In a robot's wrist, a short 8 mm shaft brings the drive from a mitre gear to the last reducer. The shaft, its gear and two 8 x 16 x 5 mm ball bearings should go in as one unit, and this part holds them.

All distances run forward from the wrist's centre. The gear and its shim end at 21 mm. The bearings lie at 21 to 26 and 47 to 52 mm. The wrist body has a 32 mm bore from 8 to 46 mm, then a 44 mm recess up to its front face at 50 mm. The reducer screws onto that face; it has a 38 mm bore, 3 mm deep, and must be centred on the shaft. The gear pushes sideways with up to 100 N, about 15 mm behind the middle of the first bearing. Speed reaches 3,800 rpm, in grease. Make 400 yearly.

The part has to line up three things: the wrist's bore, the shaft and the reducer. Turned from 6061-T6, it has all those diameters on one axis and stays light.

A 32 mm body from 21 to 46 mm fits the wrist bore. A 43.6 mm flange, 4 mm thick, fills the recess level with the front face. The reducer traps it there, so it needs no screws. In front, a 38 mm spigot stands out 1.8 mm and centres the reducer without touching the floor of its 3 mm bore.

Inside, each end has a 16.01 mm seat in which a bearing's outer ring slides. The bore between them is 14 mm, which makes a 1 mm step. Its two edges have chamfers of only 0.2 mm, which leaves 0.8 mm of flat shoulder to stop each ring. Chamfers of 0.5 mm, as on the sleeve's other edges, would leave 0.5 mm, and the ring's own rounded corner can take up all of that. The bearings' middles are 26 mm apart. With the gear overhung by 15 mm, the first one carries 100 × (26 + 15) / 26 = 158 N.

The part in build123d (millimetres):

```python
"""Bearing sleeve. z runs forward from its rear end, which lies 21 mm in front of the wrist's centre."""

import math
from typing import NamedTuple
from build123d import *

class Turned(NamedTuple):
    """A turned piece from z = 0 upward: (diameter, end) of each step outside and inside; a third number is the chamfer on that step's edges."""
    outer: list
    inner: list
    cone: tuple = ()  # lead-in for a lip seal at the far end of an outer step: which step, what it takes off the diameter, angle


def box_of(u0, u1, v0, v1, radius=0):
    return [(u0, v0, radius), (u1, v0, radius), (u1, v1, radius), (u0, v1, radius)]


TAP_DRILL = {3: 2.5, 4: 3.3, 5: 4.2, 6: 5, 8: 6.8, 10: 8.5, 12: 10.2}
FINE_KINDS = ("DIN906", "gland")
CLEARANCE = {3: 3.4, 4: 4.5, 5: 5.5, 6: 6.6, 8: 9, 10: 11, 12: 13.5, 16: 18}
LEAD_IN = 0.5
DRILL_POINT = 0.19  # in diameters
SLIP = 0.02  # H7/h6: a pilot is this much under its bore
FLOAT = 0.01  # H7: a bearing's seat is this much over its outer ring, which can slide in it
TOP = Plane.XY
CORD, CORD_GROOVE = 2, (2.8, 1.6)  # O-rings: cord; groove width and depth
SMALL_BEARING = (8, 16, 5)
SMALL_SEAT = SMALL_BEARING[1] + FLOAT
SHOULDER_EDGE = 0.2  # a small chamfer, which leaves each bearing's outer ring a flat shoulder
SLEEVE = Turned([(32 - SLIP, 25), (43.6, 29), (38 - SLIP, 30.8)], [(SMALL_SEAT, 5), (14, 26, SHOULDER_EDGE), (SMALL_SEAT, 30.8)])
CUT = Mode.SUBTRACT


def corners(points):
    """Each corner as one point, or as start, middle and end of the arc that rounds it."""
    turns = []
    for before, corner, after in zip(points[-1:] + points, points, points[1:] + points):
        at, radius = Vector(*corner[:2]), sum(corner[2:])
        a, b = ((Vector(*p[:2]) - at).normalized() for p in (before, after))
        half = math.radians(a.get_angle(b)) / 2
        turns.append([at + a * radius / math.tan(half), at + (a + b).normalized() * (radius / math.sin(half) - radius), at + b * radius / math.tan(half)] if radius else [at])
    return turns


def outline(plane, points):
    """A sketch through corners (u, v); a third number rounds that corner."""
    turns = corners(points)
    with BuildSketch(plane) as sketch:
        with BuildLine():
            for before, turn in zip(turns[-1:] + turns, turns):
                if (turn[0] - before[-1]).length > 1e-6:
                    Line(before[-1], turn[0])
                if len(turn) == 3:
                    ThreePointArc(*turn)
        make_face()
    return sketch.sketch


def ring(plane, profile, mode=Mode.ADD, spot=(0, 0)):
    """Revolves (radius, level) corners about the plane's normal."""
    centre = plane.from_local_coords(spot)
    revolve(outline(Plane(centre, plane.x_dir, -plane.y_dir), profile), Axis(centre, plane.z_dir), mode=mode)


def pins(plane, spots, diameter, start, end, mode=Mode.ADD):
    with BuildSketch(plane.offset(start)) as sketch:
        with Locations(*spots):
            Circle(diameter / 2)
    extrude(sketch.sketch, end - start, dir=plane.z_dir, mode=mode)


def tap_drill(s):
    return s.size - s.pitch if s.kind in FINE_KINDS else TAP_DRILL[s.size]


def reamed(*holes):
    for hole in holes:
        r, floor = hole.size / 2, hole.at - hole.way * hole.deep
        ring(hole.plane, [(0, hole.at), (r, hole.at), (r, floor), (0, floor - hole.way * DRILL_POINT * hole.size)], CUT, hole.spot)


def tapped(*sets):
    for s in sets:
        pins(s.plane, s.spots, s.size, s.at, s.at - s.way * s.thread, CUT)
        if not s.through:
            pins(s.plane, s.spots, tap_drill(s), s.at, s.at - s.way * s.drilled, CUT)


def cleared(*sets):
    for s in sets:
        pins(s.plane, s.spots, CLEARANCE[s.size], s.at, s.at + s.way * s.grip, CUT)


def contour(steps, side, lead=LEAD_IN, cone=()):
    """(radius, z) corners of a turned outside (side 1) or bore (side -1), each proud edge chamfered."""
    points, start = [], 0
    for k, (diameter, end, *own) in enumerate(steps):
        r, edge = diameter / 2, sum(own) or lead
        first, last = (diameter and (n in (-1, len(steps)) or side * (diameter - steps[n][0]) > 0) for n in (k - 1, k + 1))
        fall, angle = (cone[1] / 2, cone[2]) if k in cone[:1] else (edge, 45)
        points += [(r - side * edge, start), (r, start + edge)] if first else [(r, start)]
        points += [(r, end - fall / math.tan(math.radians(angle))), (r - side * fall, end)] if last else [(r, end)]
        start = end
    return points


def lathed(shape):
    ring(TOP, contour(shape.outer, 1, cone=shape.cone) + contour(shape.inner, -1)[::-1])


def face_groove(bore, level, way):
    wide, deep = CORD_GROOVE
    inside = (bore + CORD - wide) / 2
    ring(TOP, box_of(inside, inside + wide, level, level - way * deep), CUT)


shape = SLEEVE
clear = ()
tap = ()
ream = ()
groove = None

with BuildPart() as piece:
    lathed(shape)
    cleared(*clear)
    tapped(*tap)
    reamed(*ream)
    if groove:
        face_groove(*groove)

result = piece.part
```
